- Closes the battery opening in the top of a small electric aircraft's pod. It is opened in the field before each flight, by hand and with one hex key.
- Datum: middle of the recess's nominal front edge, at deck height; y aft, z up.
- The deck is flat to 18 mm either side, then curves down at 38 mm radius.
- The recess is 1.1 mm deep and runs from y = -0.4 to 170.4, with 8.4 mm corners. Its sides slope at 45° and meet the skin about 50 mm from the middle, 17.5 mm down. A ledge about 3 mm wide supports the edge.
- A pocket under the deck's front edge is 22 mm wide, from y = -7 to 6 and z = -1.1 to -6.
- An M3 insert stands at y = 165, its top at z = -1.1.
- A dome antenna, 22 mm across and 19 mm high, stands on the deck behind the recess, its middle at y = 185.
- Suction reaches 5 N at 80 km/h. Its edges must lie flush with the deck.
- 50 a year, dry weather, 0 to 35 °C.

The hatch must follow a curved deck, lie flush and come off quickly. At 50 a year a printed PA12 shell gives that curve without a mould. It is 1.1 mm thick, the depth of the recess, and 170 mm long, which leaves 0.4 mm at each end.

The wind tries to lift the front edge, so a 20 mm wide tongue reaches 4.6 mm under the deck there. It is 1.7 mm thick and lies 0.2 mm below the deck's underside. The hatch is tipped in, tongue first, and swung down. Tipped by 8°, its back end is 22.6 mm above the deck and passes over the antenna while the tongue slides in. One M3 screw in a 3.4 mm hole then holds the back, so only one fastener is undone in the field.

A flush panel gives fingers nothing to pull. A lip on the right shoulder, 24 mm long and 2 mm thick, stands out about 12 mm for that. The sides slope at 45° to match the recess and meet the curved skin nearly square, which avoids a feather edge.

The model, in CadQuery:

```python
"""Battery hatch. A tongue in front, so that the wind can't lift it, one screw at the back, and a lip on its right shoulder.

Drawn where it lies in the aircraft: the brief's datum is at (0, 160, 290) here. x runs to the left, y aft, z up.
"""

import cadquery as cq

POD_WALL = 1.1
POD_HALF, BELLY_Z, DECK_Z, POD_R = 56, 160, 290, 38
HATCH_Y = (160, 330)
HATCH_HALF = 50
HATCH_R = 8
HATCH_SCREW = (0, HATCH_Y[1] - 5, DECK_Z)
HATCH_LIP_AT, HATCH_LIP = (-50.5, 305, 277), (15, 24, 2)  # a finger lifts the hatch by it
SHOULDER_Z = 272.5


def block(x0, x1, y0, y1, z0, z1):
    return cq.Workplane("XY", origin=(x0, y0, z0)).box(x1 - x0, y1 - y0, z1 - z0, centered=False)


def plate(width, length, radius):
    return cq.Sketch().rect(width, length).vertices().fillet(radius)


def pod_length(y0, y1, wall=0):
    half = POD_HALF - wall
    return block(-half, half, y0, y1, BELLY_Z + wall, DECK_Z - wall).edges("|Y").fillet(POD_R - wall)


def hatch_bounds():
    """Its long sides slope, so that they meet the pod's shoulders nearly square."""
    y0, y1 = HATCH_Y
    rows = [
        plate(2 * (HATCH_HALF + z - SHOULDER_Z), y1 - y0, HATCH_R).moved(cq.Location(cq.Vector(0, 0, z)))
        for z in (SHOULDER_Z - 8, DECK_Z + 2)
    ]
    return cq.Workplane("XY", origin=(0, (y0 + y1) / 2, 0)).placeSketch(*rows).loft(ruled=True)


def hatch_layer(outer, inner):
    """The part of the deck within the hatch's bounds that lies between two depths."""
    y0, y1 = HATCH_Y[0] - 9, HATCH_Y[1] + 9
    return pod_length(y0, y1, outer).cut(pod_length(y0, y1, inner)).intersect(hatch_bounds())


lip = (
    cq.Workplane("XY", origin=HATCH_LIP_AT)
    .placeSketch(plate(*HATCH_LIP[:2], 4))
    .extrude(HATCH_LIP[2])
    .cut(pod_length(*HATCH_Y, POD_WALL / 2))
)
screw_hole = cq.Workplane("XY", origin=HATCH_SCREW).workplane(offset=-2).circle(3.4 / 2).extrude(3)

result = (
    hatch_layer(0, POD_WALL)
    .union(block(-10, 10, HATCH_Y[0] + 1, HATCH_Y[0] + 12, DECK_Z - 3, DECK_Z - 0.5))
    .union(block(-10, 10, HATCH_Y[0] - 5, HATCH_Y[0] + 1, DECK_Z - 3, DECK_Z - POD_WALL - 0.2))
    .union(lip)
    .cut(screw_hole)
)
```
